In a vacuum ejector, a jet crosses an open gap from a nozzle to a diffuser. This part holds the two in line and lets air reach the gap.

- Datum: the nozzle flange's underside.
- The nozzle has a 7.04 mm shank, 4 mm long, and a slim tip that ends 10 mm down.
- The diffuser comes up from below. Its mouth is 12 mm down; its 7.04 mm shank is full size from 14 mm.
- The diffuser's carrier ring has its top 18 mm down, and the part may rest on it. Eight air holes go down through the ring and must stay open; they begin 4.85 mm from the axis.
- The surrounding bore is 24.8 mm; air arrives from one side of it.
- The ejector is pulled out through this part, against about 125 N, and must not come apart.
- 800 a year, in clean dry air.

Alignment decides the form: one reamed 7 mm bore right through takes both shanks, so nozzle and diffuser share an axis. It is a turned 6061-T6 tube, 18 mm long, that fills the space between flange and ring. Both shanks are 0.04 mm oversize and press in over 4 mm each, so no screws are needed.

Four 4 mm holes are drilled 10.5 mm down. They span 8.5 to 12.5 mm and so take in the whole jet gap, with 50 mm² of opening in all. Spaced evenly, they feed the jet from all round although the air arrives from one side.

The outside is 9.5 mm, which leaves 1.25 mm of wall and plenty of room for air in the 24.8 mm bore. It clears the ring's air holes by 0.1 mm, so the wall can't grow outward there. Between the part's own four holes about 11 mm² of metal remains. The 125 N pull gives some 11 MPa there. Both ends of the bore are chamfered to start the press fits.

CAD program (CadQuery, mm):

```python
"""Nozzle cage. Pressed on the diffuser; it carries the nozzle and lets air reach the jet's gap."""

import cadquery as cq

LEAD = 0.3

HUB_D = 7  # the reamed bore that lines up nozzle and diffuser
CAGE_D, CAGE_L, CAGE_WINDOW, CAGE_WINDOW_Z, CAGE_WINDOWS = 9.5, 18, 4, -10.5, 4

cage = (
    cq.Workplane("XY")
    .circle(CAGE_D / 2)
    .circle(HUB_D / 2)
    .extrude(-CAGE_L)
    .edges(cq.selectors.RadiusNthSelector(0))
    .chamfer(LEAD)
)

window = cq.Workplane("YZ", origin=(0, 0, CAGE_WINDOW_Z)).circle(CAGE_WINDOW / 2).extrude(CAGE_D)
for i in range(CAGE_WINDOWS):
    cage = cage.cut(window.rotate((0, 0, 0), (0, 0, 1), i * 360 / CAGE_WINDOWS))

result = cage
```
